The end of a forearm stump needs a soft rest inside a rigid prosthetic socket. The socket closes there in a hollow dome of 42.1 mm radius. Measure from the dome's apex, along the forearm's axis. At 9 mm the socket's inside is an oval of 58 × 67 mm, and at 33 mm one of 62 × 71 mm, both centred on the dome's axis.

A skin electrode in the side wall begins 25 mm from the apex and must stay bare. Allow for a short push of 200 N from the stump. The skin sweats, and the piece stays in the socket all day. We need 30 a year.

The stump should press on a broad surface, not on a hard dome or an edge. So the pad is a cup: a domed end that runs out into a short wall along the socket's sides.

It is firm closed-cell polyethylene foam, warmed, drawn over a form of the stump's end and trimmed. A form is enough for a soft piece at 30 a year.

Felt soaks up sweat, can't be wiped clean, and so holds the damp against the stump all day. The foam doesn't soak, and is wiped clean each evening. Contact cement over its whole outside holds it in the socket, and keeps sweat from creeping behind it.

The outside dome has a 42 mm radius, 0.1 mm less than the socket's, and the sides keep the same 0.1 mm. The pad is 2 mm thick throughout, so the inside dome has a 40 mm radius and the same centre. The cup is 23 mm deep, which leaves about 2 mm to the electrode.

With an opening of roughly 56 × 65 mm, 200 N spreads to about 0.07 MPa.

The part in FreeCAD (millimetres):

```python
"""End pad. A cup that takes the end of the stump.

Y runs along the forearm toward the elbow; the apex of the socket's dome lies at Y 69.9, Z -3.
"""

import math

import FreeCAD as App
import Part
from FreeCAD import Vector

SOCKET_ROWS = [(7, 23, -23, 23), (31, 27.5, -30, 27.5), (55, 30, -36, 31), (79, 32, -39.5, 33.5), (103, 34, -41.5, 35.5),
               (127, 36, -43, 38.5), (151, 39, -44, 42), (175, 41.5, -44, 43.5),
               (199, 37.5, -44, 44), (223, 29, -44, 44)]  # the socket's outside, an oval in each row: its place along Y, half its width, its lowest and highest Z
SOCKET_WALL = 3
LINER_T = 2
END_PAD_FROM, END_PAD_TO, END_PAD_DOME, END_PAD_Z = 70, 93, 42, -3


def socket_skin(inset=0.0):
    """The forearm's shape, so far inside its skin."""
    ovals = []
    for y, half, low, high in SOCKET_ROWS:
        middle = (low + high) / 2
        tall = (high - low) / 2 - inset + 0.01
        oval = Part.Ellipse(Vector(0, y, middle - tall), Vector(-(half - inset), y, middle), Vector(0, y, middle))
        ovals.append(Part.Wire(oval.toShape()))
    return Part.makeLoft(ovals, True, False, False, 8)


def liner_skin(inset):
    return socket_skin(SOCKET_WALL + 0.1 + inset)


def end_pad_skin(inset):
    radius, centre = END_PAD_DOME - inset, END_PAD_FROM + END_PAD_DOME
    top = math.degrees(math.asin((END_PAD_TO + 5 * inset - centre) / radius))
    dome = Part.makeSphere(radius, Vector(0, centre, END_PAD_Z), Vector(0, 1, 0), -90, top, 360)
    return liner_skin(inset).common(dome)


pad = end_pad_skin(0).cut(end_pad_skin(LINER_T))

result = pad
Part.show(result)
```
